Each motor of a small quadcopter sits in an egg-shaped pod at the end of an arm, and this part closes the pod and arm from below and stands on the ground. Measure from the motor's axis, x outward, and from the ground. The pod's rim is 39.4 mm up; it reaches 13.3 mm outward and 17 inward, and is 24.8 wide, with a 1.0 mm wall. Inward of it the arm is a channel 9.6 mm wide with 1.5 mm walls, open below as far as x = −29, where the body leaves room only down to 38.2. Screws of 1.4 mm, with 2.7 mm heads, go up into two bosses of the arm: at (−13, 4.3), ending 31 up, and at (8.7, −4.8), ending at the rim. A blade guard's tongue rests on this part at the outer end. Arms come in two hands with the same pod, and 400,000 feet are needed a year. Someone may press on a motor with 10 N while the drone stands.

Pod bottom, leg and arm cover become one ABS moulding with 1.0 mm walls. The leg is a hollow cone, 19.6 mm across at the pod and under 10 near the ground, so it draws straight off its core. Spread round such a cone, 10 N is a small load. Eight shallow flutes run down it.

A tongue 1.0 mm thick closes the channel and stays 0.2 mm above the body. Two keys on it stand inside the channel's walls, and two lips reach 3.5 mm up inside the pod; they guide the foot in sideways, with 0.15 mm of play. Along the arm they stop nothing, so the screws, with 0.1 mm round them in 1.6 mm holes, set its place as well as hold it.

The screws stand on opposite sides of the leg. The inner one seats on the pod's underside. The outer boss ends at the rim, so its screw goes up a 3 mm well to a seat just below. A rib at the outer end carries the guard's tongue. Nothing here depends on which way the arm folds, so one mould serves all four corners.

CAD program (FreeCAD, mm):

```python
"""Foot. The origin lies on the ground under the arm's hinge; the motor's axis stands at x = 34."""

import math
import FreeCAD as App
import Part
from FreeCAD import Vector

WALL = 1.0
STOUT = 1.15
RIB = 1.3
DRAFT = 1.5
CLEAR = 1.6
COUNTERBORE = 3
ARM_LENGTH = 34
ARM_HALF = 4.8
ARM_SEAM = 39.4
ARM_WALL = 1.5  # the open beam takes the twist of a knock on motor or foot
POD = [(13.3, 0), (11.6, 6.2), (6, 11), (-2.5, 12.4), (-8.7, 11.5), (-14.2, 8.7), (-16.3, 5), (-17, 0)]
POD_BOTTOM = 30
POD_RIM = 1.1
SOCKET_BACK = 9.2
LEG_X, LEG_TOP, LEG_TIP, LEG_FLUTES = -0.8, 19.6, 9.4, 8
FOOT_SCREWS, FOOT_LIP = [(-13, 4.3, POD_BOTTOM), (8.7, -4.8, ARM_SEAM - STOUT)], (-2.5, 11.15)  # one each side of the leg, with the height of its seat
SPARE = 0.5  # height above the seam that is trimmed off


def lean(height, draft=DRAFT):
    return abs(height) * math.tan(math.radians(draft))


def polar(radius, angle):
    return radius * math.cos(math.radians(angle)), radius * math.sin(math.radians(angle))


def inset(points, depth):
    """An outline moved inward."""
    sense = math.copysign(1, sum(a[0] * b[1] - b[0] * a[1] for a, b in zip(points, points[1:] + points[:1])))
    moved = []
    for before, here, after in zip(points[-1:] + points, points, points[1:] + points[:1]):
        a, b = ((Vector(*q, 0) - Vector(*p, 0)).normalize() for p, q in ((before, here), (here, after)))
        step = sense * depth / (1 + a.dot(b))
        moved.append((here[0] - (a.y + b.y) * step, here[1] + (a.x + b.x) * step))
    return moved


def stack(*levels):
    """A solid with flat facets through two (rectangle, height) levels."""
    ((x0, y0, x1, y1), low), ((u0, v0, u1, v1), high) = sorted(levels, key=lambda level: level[1])
    # a wedge rises along y, so it is drawn lying down and then stood up
    wedge = Part.makeWedge(x0, low, -y1, -v1, u0, x1, high, -y0, -v0, u1)
    return wedge.rotated(Vector(0, 0, 0), Vector(1, 0, 0), 90)


def block(x0, y0, x1, y1, root, tip, draft=0.75):
    """A rectangle at height root, drawn to height tip with draft."""
    d = lean(tip - root, draft)
    return stack(((x0, y0, x1, y1), root), ((x0 + d, y0 + d, x1 - d, y1 - d), tip))


def twins(x0, y0, x1, y1, root, tip, draft=0.75):
    """A block on each side of the arm's middle."""
    return [block(x0, y0, x1, y1, root, tip, draft), block(x0, -y1, x1, -y0, root, tip, draft)]


def post(x, y, diameter, root, tip, draft=0.75):
    """A boss or core pin that has its diameter at the tip and grows toward the root."""
    if not draft:
        return Part.makeCylinder(diameter / 2, tip - root, Vector(x, y, root))
    return Part.makeCone(diameter / 2 + lean(tip - root, draft), diameter / 2, tip - root, Vector(x, y, root))


def pod_ring(depth, z):
    points = inset(POD + [(x, -y) for x, y in reversed(POD) if y], depth)
    curve = Part.BSplineCurve()
    curve.interpolate(Points=[Vector(ARM_LENGTH + x, y, z) for x, y in points[len(POD) - 1:] + points[:len(POD) - 1]], PeriodicFlag=True)
    # six pieces of equal length
    first, length = curve.FirstParameter, curve.length()
    cuts = [first] + [curve.parameterAtDistance(length * k / 6, first) for k in range(1, 6)] + [curve.LastParameter]
    return Part.Wire([curve.toShape(a, b) for a, b in zip(cuts, cuts[1:])])


def pod(depth, face):
    """Half the pod, from its seam to its top or bottom face, with a blended rim."""
    way = math.copysign(1, face - ARM_SEAM)
    start, knee, rim = ARM_SEAM - way * (1 + depth), face - way * (POD_RIM + 0.6 * depth), POD_RIM - 0.4 * depth
    blend = [pod_ring(depth + lean(knee - ARM_SEAM) + rim - x, knee + way * z) for x, z in (polar(rim, angle) for angle in (0, 45, 90))]
    return Part.makeLoft([pod_ring(depth - lean(start - ARM_SEAM), start), *blend], True, True)


def outboard_boss(diameter, root, tip):
    """The outer foot screw's boss, run into the pod's wall."""
    x, y, _ = FOOT_SCREWS[1]
    web = block(0, 0.3 - diameter / 2, 5, diameter / 2 - 0.3, root, tip + SPARE)
    web = web.rotated(Vector(0, 0, 0), Vector(0, 0, 1), math.degrees(math.atan2(y, x)))
    boss = post(0, 0, diameter - 2 * lean(SPARE, 0.75), root, tip + SPARE)
    return boss.fuse(web).translated(Vector(ARM_LENGTH + x, y, 0))


def foot_skin(depth):
    over = 1.5 * bool(depth) + 0.5
    leg = Part.makeCone(LEG_TIP / 2 - 0.9 * depth, LEG_TOP / 2 - 1.1 * depth + over * 0.17, POD_BOTTOM + over - depth, Vector(ARM_LENGTH + LEG_X, 0, depth))
    return [pod(depth, POD_BOTTOM), leg]


def foot_screw_well():
    x, y, seat = FOOT_SCREWS[1]
    return post(ARM_LENGTH + x, y, COUNTERBORE, POD_BOTTOM - 9, seat, 0.6)


shell, leg = foot_skin(0)
leg = leg.makeFillet(0.9, [e for e in leg.Edges if e.BoundBox.ZMax < 0.01])

# flutes down the leg, run out through its top inside the pod
slant = (LEG_TOP - LEG_TIP) / 2 / POD_BOTTOM
rise = (POD_BOTTOM + 1 - 2) / (POD_BOTTOM - 2)
flute = stack(*(((LEG_TIP / 2 + slant * z - deep, -half, 12, half), z)
                for z, deep, half in ((2, -0.02, 0.3), (POD_BOTTOM + 1, -0.02 + 0.22 * rise, 0.3 + 0.4 * rise))))
leg = leg.cut([flute.rotated(Vector(0, 0, 0), Vector(0, 0, 1), 360 * (k + 0.5) / LEG_FLUTES).translated(Vector(ARM_LENGTH + LEG_X, 0, 0))
               for k in range(LEG_FLUTES)])
foot = shell.fuse(leg)

# the tongue closes the arm from below
d = lean(SPARE)
foot = foot.fuse(block(6.5 - d, -ARM_HALF - d, ARM_LENGTH - 13 + d, ARM_HALF + d, ARM_SEAM + SPARE, ARM_SEAM - WALL, DRAFT))
foot = foot.cut(foot_skin(WALL))

# lips that guide it sideways in the arm, the floor of the guard socket, and the outer screw's boss, all rooted in the wall
x, y = ARM_LENGTH + FOOT_LIP[0], FOOT_LIP[1]
lips = twins(x - 1, y + 0.1 - RIB, x + 1, y + 0.6, POD_BOTTOM + 0.6, ARM_SEAM + 3.5, 0.6)
socket = block(ARM_LENGTH + SOCKET_BACK, -RIB / 2, ARM_LENGTH + 12.6, RIB / 2, POD_BOTTOM + 0.6, ARM_SEAM + SPARE, 0.6)
shell, leg = foot_skin(WALL / 2)
boss = outboard_boss(COUNTERBORE + 2 * WALL, POD_BOTTOM - 9, ARM_SEAM).common(shell.fuse(leg))
for solid in (*lips, socket, boss):
    foot = foot.fuse(solid)

# trim at the seam, where only the lips stand on, clear of the arm's wall
above = Part.makeBox(60, 40, 10, Vector(0, -20, ARM_SEAM))
above = above.cut(twins(x - 1.5, y - 2, x + 1.5, y + 0.1, POD_BOTTOM + 0.6, ARM_SEAM + 5, 0.6))
foot = foot.cut(above)

# keys on the tongue, and the screws' holes with the outer one's well
foot = foot.fuse(twins(11, ARM_HALF - ARM_WALL - STOUT - 0.05, 16, ARM_HALF - ARM_WALL - 0.15, ARM_SEAM - 0.5, ARM_SEAM + 1))
foot = foot.cut([foot_screw_well(), *(post(ARM_LENGTH + x, y, CLEAR, z - 1, z + STOUT + 0.1, 0) for x, y, z in FOOT_SCREWS)])

result = foot
Part.show(result)
```
